Please design the large gear between a robot's slew motor and its hollow reducer. Datum is the top face of the reducer's input sleeve, z upward.

The sleeve has a spigot, Ø129.96 and 5 high, and six M8 threads on Ø158. A ball bearing, 120 × 150 × 16, steadies your gear from z 36 to 52. The motor pinion has 24 teeth of module 3, runs 168 mm off the axis and covers z −3 to 33; the ratio is 88:24. A fixed cable tube of Ø100 passes through the middle.

Torque on your gear peaks at 228 N m, reversing in every cycle, at up to 818 rpm in grease. The housing is Ø286 inside, and its roof is at z 38 outside the bearing. One per robot, 600 robots a year.

Ratio and centre distance fix 88 teeth, so the tip is Ø270 and clears the housing by 8 mm all round. The tooth force is 228 / 0.132 = 1.73 kN. On a 30 mm face that is about 45 MPa at the root, so wear through constant reversing matters more than strength. I use 16MnCr5, case hardened to 60 HRC.

The blank is turned from a rolled ring, because the middle is open anyway: the bore is Ø108, 4 mm clear of the tube. A recess, Ø130 and 6 deep, centres the gear on the spigot. Above the teeth a short hub ends in the ground bearing journal at z 36, with a 6 mm wall.

The six M8 heads are sunk 10 mm, which keeps them below the toothed face and leaves 20 mm under them. Drilling and hobbing come before hardening; grinding of the flanks, the journal, the recess and the face that sits on the sleeve comes last. The recess has only 0.04 mm of play on the spigot, and hardening can warp the ring by more than that.

The model, in build123d:

```python
"""Centre gear."""

import math
from collections import namedtuple
from build123d import *

def polar(radius, angle, centre=(0, 0)):
    return centre[0] + radius * math.cos(math.radians(angle)), centre[1] + radius * math.sin(math.radians(angle))


def ring(d, count, first=0):
    return [polar(d / 2, first + 360 * k / count) for k in range(count)]


GEAR_BEARING = (120, 150, 16)  # 61824
CLEAR = {3: 3.4, 4: 4.5, 5: 5.5, 6: 6.6, 8: 9, 10: 11, 12: 13.5, 16: 17.5, 20: 22}
COUNTERBORE = {4: 8, 6: 11, 8: 15, 10: 18, 12: 20, 16: 26, 20: 33}
PLUG_THREAD = 14
NIPPLE_THREAD = 10
FINE_PITCH = {PLUG_THREAD: 1.5, NIPPLE_THREAD: 1}
PORT_TAPPED = 14
GRIP = 0.025


def outline(corners, plane=Plane.XY):
    """A closed wire through corners (x, y, radius)."""
    ends = []
    for before, (x, y, radius), after in zip(corners[-1:] + corners, corners, corners[1:] + corners):
        here = Vector(x, y)
        a, b = (Vector(*before[:2]) - here).normalized(), (Vector(*after[:2]) - here).normalized()
        half = math.radians(a.get_angle(b)) / 2
        run = radius / math.tan(half)
        crown = here + (a + b).normalized() * (radius / math.sin(half) - radius) if radius else None
        ends.append((here + a * run, crown, here + b * run))
    edges = []
    for (start, crown, end), following in zip(ends, ends[1:] + ends):
        if crown is not None:
            edges.append(Edge.make_three_point_arc(start, crown, end))
        edges.append(Edge.make_line(end, following[0]))
    return plane.from_local_coords(Wire(edges))


def turned(profile, at=Location()):
    """A solid of revolution about z through (r, z) or (r, z, corner radius)."""
    return Solid.revolve(Face(outline([(*p, 0)[:3] for p in profile], Plane.XZ)), 360, Axis.Z).moved(at)


Cut = namedtuple("Cut", "kind at d depth")
LEAD_IN = 1


def cuts(kind, frame, d, depth, spots=((0, 0),)):
    """kind: drill, ream, tap, plug (fine thread), port (the same, drilled on beyond it), mill (flat floor) or seat (H7, with a lead-in)."""
    return [Cut(kind, frame * Pos(*spot), d, depth) for spot in spots]


def ream_stock(d):
    return 0.5 if d > 20 else 0.2


def machine(features):
    """Cuts the features from the part that is being built."""
    tools = []
    for kind, at, d, depth in features:
        r = d / 2
        lip = [(r, -LEAD_IN), (r + LEAD_IN, 0), (r + LEAD_IN, 0.5)] if kind == "seat" else [(r, 0.5)]
        drilled = r - (FINE_PITCH[d] if kind == "port" else ream_stock(d)) / 2
        floor = [(0, -depth - 0.6 * drilled), (drilled, -depth)] if kind in ("ream", "port") else [(0, -depth)]
        wall = [(drilled, -PORT_TAPPED), (r, -PORT_TAPPED)] if kind == "port" else [(r, -depth)]
        tools.append(turned([*floor, *wall, *lip, (0, 0.5)], at))
    add(tools, mode=Mode.SUBTRACT)


def near(x, y, z):
    return Pos(x, y, z)


def lathe_piece(profile, features=()):
    with BuildPart() as piece:
        with BuildSketch(Plane.XZ):
            with BuildLine():
                Polyline(*profile, close=True)
            make_face()
        revolve(axis=Axis.Z)
        if features:
            machine(features)
    return piece.part


MODULE = 3
GEAR_TEETH = 88
BACKLASH = 0.12
GEAR_Z, GEAR_WIDE, GEAR_SCREWS, GEAR_PILOT, PILOT_RECESS, GEAR_BORE = 488, 30, ring(158, 6), 130, 6, 108
GEAR_BEARING_Z = 524


def tooth_gaps(teeth, z0, z1):
    """The room between involute teeth, with a gap on +x."""
    pitch, base = MODULE * teeth / 2, MODULE * teeth / 2 * math.cos(math.radians(20))
    root, tip = pitch - 1.25 * MODULE, pitch + MODULE + 0.3
    involute = lambda r: math.tan(a := math.acos(min(base / r, 1))) - a
    half = lambda r: math.degrees((math.pi * MODULE + 2 * BACKLASH) / 4 / pitch + involute(r) - involute(pitch))
    start = max(base, root)
    flank = [[Vector(*polar(r, way * half(r)), z0) for r in (start, (start + tip) / 2, tip)] for way in (1, -1)]
    feet = [Vector(*polar(root, way * half(start)), z0) for way in (1, -1)]
    edges = [Edge.make_three_point_arc(*f) for f in flank] + [Edge.make_line(*feet), Edge.make_line(flank[0][2], flank[1][2])]
    edges += [Edge.make_line(foot, f[0]) for foot, f in zip(feet, flank) if start > root]
    gap = Solid.extrude(Face(Wire(edges)), (0, 0, z1 - z0))
    return [gap.moved(Rot(0, 0, 360 * k / teeth)) for k in range(teeth)]


GEAR_TIP, GEAR_HUB, GEAR_JOURNAL = MODULE * (GEAR_TEETH + 2) / 2, GEAR_BEARING_Z - GEAR_Z, GEAR_BEARING[0] + GRIP
GEAR_PROFILE = [(GEAR_BORE / 2, PILOT_RECESS), (GEAR_PILOT / 2, PILOT_RECESS), (GEAR_PILOT / 2, 1), (GEAR_PILOT / 2 + 1, 0), (GEAR_TIP, 0), (GEAR_TIP, GEAR_WIDE), (64, GEAR_WIDE), (64, GEAR_HUB), (GEAR_JOURNAL / 2, GEAR_HUB),
                (GEAR_JOURNAL / 2, GEAR_HUB + GEAR_BEARING[2] - 1), (GEAR_JOURNAL / 2 - 1, GEAR_HUB + GEAR_BEARING[2]), (GEAR_BORE / 2, GEAR_HUB + GEAR_BEARING[2])]
GEAR_CUTS = cuts("drill", near(0, 0, GEAR_WIDE), CLEAR[8], GEAR_WIDE, GEAR_SCREWS) + cuts("mill", near(0, 0, GEAR_WIDE), COUNTERBORE[8], 10, GEAR_SCREWS)

with BuildPart() as gear:
    add(lathe_piece(GEAR_PROFILE, GEAR_CUTS))
    add(tooth_gaps(GEAR_TEETH, -1, GEAR_WIDE + 1), mode=Mode.SUBTRACT)

result = gear.part
```
